- Bearing journal for a swinging arm. It also keeps arm and bracket together when they are taken off their post.
- Heights are from the arm's underside.
- Post: 15 mm, passes through and slides during height setting.
- Bracket, glass-filled nylon: lower lug from -11 to -2.5, upper lug from +75 to +88. Both are reamed 17 mm in line, the upper one only as far as +78.5.
- A washer screwed beneath the lower lug, 8 mm across and centred 12.4 mm from the axis, can hold an edge 1.2 mm thick.
- Arm hub: 17 mm bore, turns between -2.3 and +46.3.
- Worst load: 50 N down on the arm, 190 mm out.
- Nylon swells in damp; buffers may splash.
- Quantity: 1,500 a year.

The journal has to fit between a 15 mm post and a 17 mm hub, which leaves room only for a thin metal tube. Stainless steel 304 stands the buffers and gives the plastic hub a smooth face. The sleeve is turned from tube.

The bore is 15.1 mm, so it slides on the post, and the journal is 16.9 mm, so the hub turns freely. That leaves a 0.9 mm wall. Fifty newtons at 190 mm make 9.5 N m. Even if the sleeve took all of it without help from the post, the stress would be 9500/172 mm³, or 55 MPa.

Only the lower lug grips it: that seat is 17.08 mm, 0.08 mm over the bore. The journal runs on to +78 and enters the upper lug by 3 mm as a pilot, so one push from below assembles everything. A 19.6 mm flange, 1.2 mm thick, stops it at the lug and lies on the washer, in case swelling loosens the press fit.

CAD program (FreeCAD, mm):

```python
"""Pivot sleeve."""

import math

import FreeCAD as App
import Part
from FreeCAD import Vector

EDGE = 0.5  # default chamfer of stepped(); this sleeve asks for 0.3
LOWER_LUG = (-11, -2.5)
LUG_BORE = 17
LUG_GRIP = 0.08
JOURNAL_D = 16.9
JOURNAL_TOP = 78
SLEEVE_BORE = 15.1
SLEEVE_FLANGE_D = 19.6
SLEEVE_FLANGE_T = 1.2


def rod(d, z0, z1):
    """A plain cylinder between two heights."""
    return Part.makeCylinder(d / 2, abs(z1 - z0), Vector(0, 0, min(z0, z1)))


def stepped(start, steps, edge=EDGE):
    """The (r, z) outline of a shaft whose steps (d, end) follow start, with its outer corners chamfered."""
    outline, radii = [], [0, *(d / 2 for d, _ in steps), 0]
    for k, (d, end) in enumerate(steps):
        r, low, high = d / 2, min(edge, d / 2 - radii[k]), min(edge, d / 2 - radii[k + 2])
        outline += [(r - low, start), (r, start + low)] if low > 0 else [(r, start)]
        outline += [(r, end - high), (r - high, end)] if high > 0 else [(r, end)]
        start = end
    return outline[:1] + [p for p, q in zip(outline[1:], outline) if math.dist(p, q) > 1e-6]


def half_section(outline):
    """The face between an (r, z) outline and its axis."""
    points = [(0, outline[0][1]), *outline, (0, outline[-1][1]), (0, outline[0][1])]
    return Part.Face(Part.makePolygon([Vector(r, 0, z) for r, z in points]))


FLANGE_FACE_Z = LOWER_LUG[0] - SLEEVE_FLANGE_T
PIVOT_SLEEVE_OUTLINE = stepped(FLANGE_FACE_Z, [(SLEEVE_FLANGE_D, LOWER_LUG[0]), (LUG_BORE + LUG_GRIP, LOWER_LUG[1]), (JOURNAL_D, JOURNAL_TOP)], 0.3)

sleeve = half_section(PIVOT_SLEEVE_OUTLINE).revolve(Vector(0, 0, 0), Vector(0, 0, 1), 360)
sleeve = sleeve.cut(rod(SLEEVE_BORE, FLANGE_FACE_Z, JOURNAL_TOP))

result = sleeve
Part.show(result)
```
